Thumb lever of a toy's handset, rocking 26° each way. Origin: pivot axis (x) at the lever's middle; z outward to the thumb.

- Seats: 3.2 mm wide, open toward +z, at x −7.2 to −5.9 and 9.6 to 11.1. Tongues of the face hold the trunnions down from z 1.6, at x −7.3 to −6.1 and 8.3 to 9.5.
- Face opening: 11.8 mm in x, 12.6 mm in y, its outer edge at z 6.1. Its ends should stop the lever.
- Switches: plunger tips at y ±5.6, z −2.7. They make at 0.5 mm and bottom at 1.0. Their housings begin at z −4.4.
- Centring spring: coil round the pivot, x 5.6 to 8.3. Its legs, 3.7 mm apart inside, run toward −z; the housing uses them below z −5.6.
- A thumb may push with 50 N in any direction.
- The tip should stand about 9 mm out of the opening.
- 400,000 a year.

The stop must act before a switch bottoms. A 6 mm stem meets the opening's end at 26°. Toes of 0.8 mm radius, 6 mm from the pivot, have by then pressed the plunger 0.75 mm. The trunnions can shift 0.1 mm in their seats, which adds or takes up to 0.09 mm, so the toes press 0.65 to 0.85 mm: past 0.5 and short of 1.0. Toes of 1 mm radius would press 0.95 mm, and with that shift could bottom a switch by 0.04 mm.

With 50 N at the tip, the stem bends over the opening's edge: 50 × 7.2 = 360 N mm on about 20.7 mm³ is 17 MPa. The long 3 mm trunnion that carries the spring is the weak place: about 31 MPa under a straight push. A sideways one puts 50 × 15.5 = 775 N mm on seats 16.9 mm apart, 46 N on each: about 73 MPa, or 44 MPa if the drum leans on the opening's side. ABS yields at about 40 MPa and would miss the 50 N sideways, so the lever is moulded in PA6 with 30% glass, which bears about 100 MPa even when damp, against those 73. It still needs a test.

A tab, 2.8 to 4.0 mm under the pivot, lies between the spring's legs. It is 3.7 mm wide at the lever's middle, but its draft leaves about 3.55 mm at the legs, so the lever has about 1° of slack each way at centre, and up to 2.5° with the trunnions' 0.1 mm shift in their seats: 0.8 mm at the tip. That does no harm: the toes stay more than 1.5 mm clear of the switches. A half drum of 7.7 mm radius closes the opening as it rocks. It is cored from both sides to a 1.5 mm web. The part is drawn along its pivot, so only the hole in the 10.8 mm tip needs a slide.

CAD program (CadQuery, mm):

```python
"""Lever, in PA6 with 30% glass. Its pivot is the x axis; two toes reach the switches, and a tab lies between the spring's legs."""

import math
import cadquery as cq

WALL = 1.5
RIB = 1.3
DRAFT = 1.0
RIB_DRAFT = 0.6
PLAY = 0.2
DRUM_R, DRUM_W, TRUNNION_D = 7.7, 11.2, 3
STEM_D, TIP_D, TIP_Z, TIP_HOLE_D = 6, 10.8, (12.6, 15.5), 2.5
TOE_AT, TOE_R = (6, 0), 0.8  # larger toes could bottom a switch before the stem stops
SPRING_D = 0.5
SPRING_R = 2.1
COIL_X = (DRUM_W / 2, DRUM_W / 2 + 2.7)  # the spring's coil lies between the drum and a tongue of the face
CRADLE_X = (-DRUM_W / 2 - 0.3, COIL_X[1] + RIB)  # inner faces of the housing's two seats
TAB_Z = (-4.0, -2.8)
SPRING_TAB = SPRING_R - SPRING_D / 2


def lean(height, draft=DRAFT):
    return abs(height) * math.tan(math.radians(draft))


def block(y0, y1, z0, z1, length):
    """A rectangle on the YZ plane, drawn along +x and narrowing on the way."""
    return (
        cq.Workplane("YZ")
        .center((y0 + y1) / 2, (z0 + z1) / 2)
        .rect(y1 - y0, z1 - z0)
        .extrude(length, taper=RIB_DRAFT)
    )


def turned(points):
    """An outline in (radius, z), revolved."""
    return cq.Workplane("XZ").polyline(points).close().revolve(360, (0, 0), (0, 1))


half, web, base = DRUM_W / 2, WALL / 2, TOE_AT[1] + 0.1
near, far = CRADLE_X

# the drum, cored from both sides
drum = (
    cq.Workplane("XZ")
    .polyline([(-half, 0), (half, 0), (half, DRUM_R - lean(half)), (0, DRUM_R), (-half, DRUM_R - lean(half))])
    .close()
    .revolve(360, (0, 0), (1, 0))
)
upper = (
    cq.Workplane("XZ")
    .polyline([
        (0, base),
        (half, base + lean(half)),
        (half, DRUM_R + 1),
        (-half, DRUM_R + 1),
        (-half, base + lean(half)),
    ])
    .close()
    .extrude(DRUM_R + 1, both=True)
)
drum = drum.intersect(upper)

core = (
    cq.Workplane("XZ")
    .polyline([(web, 0), (half, 0), (half, DRUM_R - RIB), (web, DRUM_R - RIB - 0.2)])
    .close()
    .revolve(360, (0, 0), (1, 0))
)
above_floor = (
    cq.Workplane("XZ")
    .polyline([(web, base + RIB), (half, base + RIB - lean(half - web)), (half, DRUM_R), (web, DRUM_R)])
    .close()
    .extrude(DRUM_R, both=True)
)
core = core.intersect(above_floor)
drum = drum.cut(core).cut(core.mirror("YZ"))

toe = (
    cq.Workplane("XY", origin=(0, *TOE_AT))
    .polyline([(-2, 0), (2, 0), (2, TOE_R), (0, TOE_R + lean(2, RIB_DRAFT)), (-2, TOE_R)])
    .close()
    .revolve(360, (0, 0), (1, 0))
)
drum = drum.union(toe).union(toe.mirror("XZ"))

ends = (near - RIB, far + RIB + 0.2)
trunnions = (
    cq.Workplane("XZ")
    .polyline([
        (ends[0], 0),
        (ends[1], 0),
        (ends[1], TRUNNION_D / 2),
        (0, TRUNNION_D / 2 + lean(ends[1], RIB_DRAFT)),
        (0, TRUNNION_D / 2 + lean(ends[0], RIB_DRAFT)),
        (ends[0], TRUNNION_D / 2),
    ])
    .close()
    .revolve(360, (0, 0), (1, 0))
)
drum = (
    drum.union(trunnions)
    .union(block(-SPRING_TAB, SPRING_TAB, TAB_Z[0], base + 0.5, RIB))
    .union(block(-SPRING_TAB, SPRING_TAB, *TAB_Z, far - PLAY))
)

stem = turned([
    (0, DRUM_R - 1),
    (STEM_D / 2, DRUM_R - 1),
    (STEM_D / 2, TIP_Z[0] - 0.6),
    (TIP_D / 2 - 0.3, TIP_Z[0] + 0.6),
    (TIP_D / 2, TIP_Z[0] + 1),
    (TIP_D / 2, TIP_Z[1] - 0.4),
    (TIP_D / 2 - 0.4, TIP_Z[1]),
    (0, TIP_Z[1]),
])
lever_hole = turned([
    (0, DRUM_R + 0.4),
    (TIP_HOLE_D / 2 - 0.1, DRUM_R + 0.4),
    (TIP_HOLE_D / 2, TIP_Z[1] - 1),
    (TIP_HOLE_D + 0.2, TIP_Z[1]),
    (0, TIP_Z[1]),
])

result = drum.union(stem).cut(lever_hole)
```
